Two of these arms carry a mower's grass bin and tip it up by 90 degrees to empty it. The datum is the tipping axis, a steel hexagon shaft 10 mm across flats. The bin hangs on two 6 mm cross wires, 170 and 258 mm behind the axis and 16 mm below a line that rises 7.5 degrees to the rear. It must lift off by hand yet stay on when tipped. On the same line, at 195 mm and 20 below, a 10 mm aluminium tube with a 7 mm bore joins the arms and has to drain. Measured level, a hood's wall stands 26.5 mm behind the axis, its top edge 20 below; the shut arm rests on it 60 to 70 mm below the axis. Bin and load weigh 3.3 kg, tripled in jolts, centred within 190 mm of the front wire. Outdoors, 100,000 arms a year.

Everything the arm touches lies in one plane, so it can be a flat stamping. I use 3.18 mm aluminium 5052, which welds well to the tube, and powder coat the two arms once they are welded up, with their hexagon holes plugged: 0.07 mm of powder on each face would narrow these from 10.1 to 9.96 mm, and the shaft wouldn't enter.

The wires drop into open slots 6.3 mm wide. Slots square to the arm would let the bin slide out when tipped, because the arm then leans 7.5 degrees past upright. Leaned back by 45 degrees, they hold the wires by gravity both shut and tipped, and the bin still lifts off up and back.

The weakest section is the 17 mm under the front slot: in a jolt 49 N × 0.19 m = 9 N m on 153 mm³, or 60 MPa, which even annealed 5052 bears. A toe reaches down behind the hood's wall and bears on it over 10 mm; above it the arm passes 4 mm over the wall's edge. A 7 mm hole, in line with the tube's bore and as wide, vents the tube and drains it; a 4 mm hole there would vent it too, but hold back water 1.5 mm deep.

CAD program (FreeCAD, mm):

```python
"""Bin arm, drawn from the tipping axis: y runs to the rear along the line that rises 7.5 degrees, z square to it.

TIP_AT, HOOD and ARM_TOE are measured level in the mower: y to the rear from its drive axle, z up from the floor.
"""

import math
import FreeCAD as App
import Part
from FreeCAD import Vector

WALL = 2.5                        # the hood's wall
HOOD = [(138, 78), (134, 120), (146, 162), (170, 196), (170, 318)]
TIP_AT = (146, 338)
SHAFT_AF = 10
BIN_SLOPE = 7.5
BIN = App.Placement(Vector(0, *TIP_AT), App.Rotation(Vector(1, 0, 0), BIN_SLOPE))
WIRE = 6
FRAME_Z = -16
HOOKS, HOOK_LEAN = (170, 258), 45         # the bin hangs by two cross wires in slots of its arms, which lean back so that it stays on when tipped
ARM_SHEET = 3.18
ARM_TOP, ARM_TOE = FRAME_Z + 10, (268, 278)       # the arm's toe rests on the hood between these heights
ARM_TUBE_AT = (195, -20)
ARM_VENT = 7                                      # vents and drains the tube, as wide as its bore


def outline(corners):
    """A closed line through rounded corners."""
    points = [Vector(0, c[0], c[1]) for c in corners]
    bends = []
    for k, p in enumerate(points):
        a = (p - points[k - 1]).normalize()
        b = (points[(k + 1) % len(points)] - p).normalize()
        r, half = corners[k][2], a.getAngle(b) / 2
        reach = r * math.tan(half)
        middle = p + (b - a).normalize() * (r * (1 / math.cos(half) - 1))
        bends.append((p - a * reach, middle, p + b * reach))
    edges = []
    for bend, following in zip(bends, bends[1:] + bends[:1]):
        if (bend[0] - bend[2]).Length > 1e-6:
            edges.append(Part.Arc(*bend).toShape())
        edges.append(Part.LineSegment(bend[2], following[0]).toShape())
    return Part.Wire(edges)


def hexagon(across_flats, x0, x1):
    r = across_flats / math.sqrt(3)
    points = [Vector(x0, r * math.cos(math.radians(60 * k)), r * math.sin(math.radians(60 * k))) for k in range(6)]
    return Part.Face(Part.makePolygon(points + points[:1])).extrude(Vector(x1 - x0, 0, 0))


def in_bin(y, z, radius=0):
    p = BIN.inverse().multVec(Vector(0, y, z))
    return p.y, p.z, radius


def arm_hook(v):
    """The corners of a slot, from its rear to its front."""
    half, lean = WIRE / 2 + 0.15, math.radians(HOOK_LEAN)
    along = Vector(0, math.sin(lean), math.cos(lean))
    beside = Vector(0, math.cos(lean), -math.sin(lean)) * half
    seat = Vector(0, v, FRAME_Z + 0.15)

    def mouth(p):
        return p + along * ((ARM_TOP - p.z) / along.z)

    return [(p.y, p.z, r) for p, r in ((mouth(seat + beside), 3), (seat + beside - along * half, half - 0.01),
                                       (seat - beside - along * half, half - 0.01), (mouth(seat - beside), 1))]


HOOD_BACK = HOOD[-1][0] + WALL
ARM_SIDE = [(-13, -13, 8), in_bin(HOOD_BACK + 2, HOOD[-1][1] + 4, 2), in_bin(HOOD_BACK + 2, ARM_TOE[1] + 3), in_bin(HOOD_BACK, ARM_TOE[1]), in_bin(HOOD_BACK, ARM_TOE[0], 1),
            in_bin(HOOD_BACK + 11, ARM_TOE[0], 4), (52, -38, 20), (HOOKS[0], -36, 60), (HOOKS[1] + 26, -27, 6), (HOOKS[1] + 26, ARM_TOP, 4),
            *arm_hook(HOOKS[1]), *arm_hook(HOOKS[0]), (80, ARM_TOP, 30), (-13, 15, 8)]


def make_bin_arm():
    arm = Part.Face(outline(ARM_SIDE)).extrude(Vector(ARM_SHEET, 0, 0))
    vent = Part.makeCylinder(ARM_VENT / 2, 6, Vector(-1, *ARM_TUBE_AT), Vector(1, 0, 0))
    return arm.cut(hexagon(SHAFT_AF + 0.1, -1, 5)).cut(vent)


result = make_bin_arm()
Part.show(result)
```
